A glider's port thruster needs a propeller that drives ahead when turning clockwise, seen from astern. The motor gives 0.2 N m at 3,000 rpm, 0.3 N m at peak; the vehicle sprints at about 1 m/s, and thrust may reach 25 N standing still. It runs in sea water inside a duct of 80 mm bore. From the rear bearing's aft face, where only the inner ring (6.9 mm across) may be touched, a 5 mm shaft carries a 2 mm spring pin, 12 mm long and up to 2.4 mm across its free ends, at 6 mm, and steps down at 27 mm to an M4 end, for a nut that should seat at 30 mm. The yearly need is 20.

Twisted blades at 20 a year suit powder printing: no mould, and the hub's slot comes with it. PA12 does not corrode, and it is painted.

There are three right-handed blades of 60 mm pitch. At 50 turns a second that advances 3 m/s, which leaves slip for thrust at 1 m/s. Blade angle falls from about 41° at the hub to 14° at the tip. The tips reach about 37.8 mm radius, some 2 mm inside the duct.

The blades thin from about 3.1 to 1.7 mm outward. A third of 25 N acting 17 mm from the hub bends the root by 141 N mm, about 7 MPa.

The hub is 30 mm long and 22 mm across, tapering aft. A 1.5 mm boss touches only the inner ring. The 5.2 mm bore lets it shift 0.1 mm, so a boss just as wide as the ring, 6.9 mm, could pass the ring's edge by that much; at 6.5 mm it stays at least 0.1 mm inside. A slot 2.7 mm wide and 7.5 mm deep drops over the pin, so the nut only has to hold, not drive. The pin's free ends are up to 2.4 mm across and reach 7.2 mm: a slot of 2.2 by 7 mm would be 0.2 mm too narrow and 0.2 mm too shallow, while this one leaves 0.3 mm in both width and depth.

CAD program (CadQuery, mm):

```python
"""Port propeller."""

import math
import cadquery as cq

POD_END = 300
PROP_PIN_Y = 306
PROP_HUB_L = 30
BLADES, PROP_PITCH, PROP_R = 3, 60, 39


def make_port_propeller():
    """Three right-handed blades of constant pitch; seen from astern, it turns clockwise to go ahead."""
    screw = (
        cq.Workplane("XY")
        .polyline([(2.6, PROP_HUB_L), (2.6, 0), (3.25, 0), (3.25, 1.5), (11, 1.5), (11, 22), (7, PROP_HUB_L)])
        .close()
        .revolve(360, (0, 0, 0), (0, 1, 0))
    )  # its boss stays within the bearing's inner ring

    sections = []
    for r, chord, thick in ((8, 18, 3.2), (18, 26, 2.8), (28, 30, 2.2), (34, 24, 1.9), (PROP_R - 1.8, 14, 1.7)):
        twist = math.degrees(math.atan(PROP_PITCH / (2 * math.pi * r)))
        section = (
            cq.Sketch()
            .ellipse(0.58 * chord, thick / 2, twist)
            .rect(chord, thick + 1, twist, mode="i")
        )
        sections.append(section.faces().val().outerWire().moved(cq.Location(cq.Vector(0, 11.5, r))))
    vane = cq.Workplane(obj=cq.Solid.makeLoft(sections))

    for blade in range(BLADES):
        screw = screw.union(vane.rotate((0, 0, 0), (0, 1, 0), blade * 360 / BLADES))

    slot = cq.Workplane("XY").box(13, PROP_PIN_Y - POD_END + 1.5, 2.7, centered=(True, False, True))
    return screw.cut(slot)  # takes the shaft's pin, up to 2.4 across its free ends


result = make_port_propeller()
```
